Dies are moved by a hook that swings up into a pocket of their subplate. The hook has two equal plates on one hub; design the plate. From the pivot, with the hook up: the subplate lies 40 to 65 mm above. In its pocket a round bar of 16 mm sits 81 mm out and 49 up, and the far wall stands 141 out. Leave about 7 mm of play each way. The hub's seat is 30 mm and is welded in. A 10 mm actuator pin, pressed in, sits 12 mm out and 43.5 down, and turns the hook down by 30 degrees. A stop bar's underside is 12 above, from 42 to 82 out.

Lowered, everything stays between 66 below and 24 above. Each plate pulls or pushes 2.1 kN. 48 a year.

Both working faces are arcs round the pivot, with radii of 109 and 140 mm. The bar's pull then runs straight through the pivot and does not load the actuator. The tip ends 62 mm up, 3 mm below the subplate's top, and narrows by about 4 mm per side to find the pocket.

The arm's back is flat at 12 mm, where it meets the stop bar. Lowered, the highest point is the 23 mm rim round the hub, and the lowest about 61 mm down.

The weak place is the inner corner between arm and tip, where only 17 mm of plate remains. The pull acts along a line 29 degrees upward, as 2.4 kN, some 50 mm from that section. On 12 mm of S355 this gives about 220 MPa against a yield of 355. I accept it, but the corner is sharp and should be inspected.

The profile is laser-cut, with 30.4 mm for the hub and a hole reamed to 9.97 mm for the pin.

The model, in build123d:

```python
"""Claw."""

import math
from build123d import *

DOWEL_PRESS = 0.03
PLATE_T = 12
CHEEK_GAP = 76
DOWEL = (20, CHEEK_GAP + 2 * PLATE_T)
CLAW_SWING = 30
CLAW_RADII = (109, 140)
CLAW_TOP = 62
CLAW_BACK = 12
CLAW_TAIL = 45
CLAW_HUB = (36, 75)
TAIL_PIN = (CLAW_TAIL * math.sin(math.radians(CLAW_SWING / 2)), -CLAW_TAIL * math.cos(math.radians(CLAW_SWING / 2)))
ACTUATOR_PIN = 10
CLAW_TAPER, CLAW_TAPER_FROM = 4, (57, 50)  # the tip's lead-in, on its inner and outer face
CROSS_PIN = (8, 60)
DOWEL_HOLE, ACTUATOR_PIN_HOLE, CROSS_PIN_HOLE = (d - DOWEL_PRESS for d in (DOWEL[0], ACTUATOR_PIN, CROSS_PIN[0]))  # undersize reamers


def swung(point, angle):
    """A point of a plane, turned about its origin."""
    turn = math.radians(angle)
    return point[0] * math.cos(turn) - point[1] * math.sin(turn), point[0] * math.sin(turn) + point[1] * math.cos(turn)


def holes(points, d):
    with Locations(*points):
        Circle(d / 2, mode=Mode.SUBTRACT)


def wrapped(*stations):
    """The outline that runs anticlockwise round circles (u, v, r) and through corners (u, v)."""
    rounds = [(Vector(s[0], s[1]), s[2] if len(s) > 2 else 0) for s in stations]
    pairs = list(zip(rounds, rounds[1:] + rounds[:1]))
    normals = [math.degrees(math.atan2((b - a).Y, (b - a).X) - math.acos((ra - rb) / (b - a).length)) for (a, ra), (b, rb) in pairs]
    with BuildSketch() as sketch:
        with BuildLine():
            for k, ((a, ra), (b, rb)) in enumerate(pairs):
                if ra:
                    CenterArc(a, ra, normals[k - 1], (normals[k] - normals[k - 1]) % 360)
                Line(a + Vector(swung((ra, 0), normals[k])), b + Vector(swung((rb, 0), normals[k])))
        make_face()
    return sketch.sketch


(inner, outer), (inner_end, outer_end) = CLAW_RADII, CLAW_TAPER_FROM
on = lambda r, z: (math.sqrt(r * r - z * z), z)
with BuildPart() as claw:
    with BuildSketch():
        add(wrapped((0, 0, CLAW_HUB[0] / 2 + 5), (*TAIL_PIN, 14), (30, -20), (100, -12), on(outer, 10), on(inner, CLAW_BACK), (28, CLAW_BACK)))
        with BuildLine():  # the claw's faces are concentric with its pivot
            RadiusArc(on(outer, 10), on(outer, outer_end), -outer)
            Polyline(on(outer, outer_end), on(outer - CLAW_TAPER, CLAW_TOP), on(inner + CLAW_TAPER, CLAW_TOP), on(inner, inner_end))
            RadiusArc(on(inner, inner_end), on(inner, CLAW_BACK), inner)
            Line(on(inner, CLAW_BACK), on(outer, 10))
        make_face()
        holes([(0, 0)], CLAW_HUB[0] - 5.6)
        holes([TAIL_PIN], ACTUATOR_PIN_HOLE)
    extrude(amount=PLATE_T / 2, both=True)

result = claw.part
```
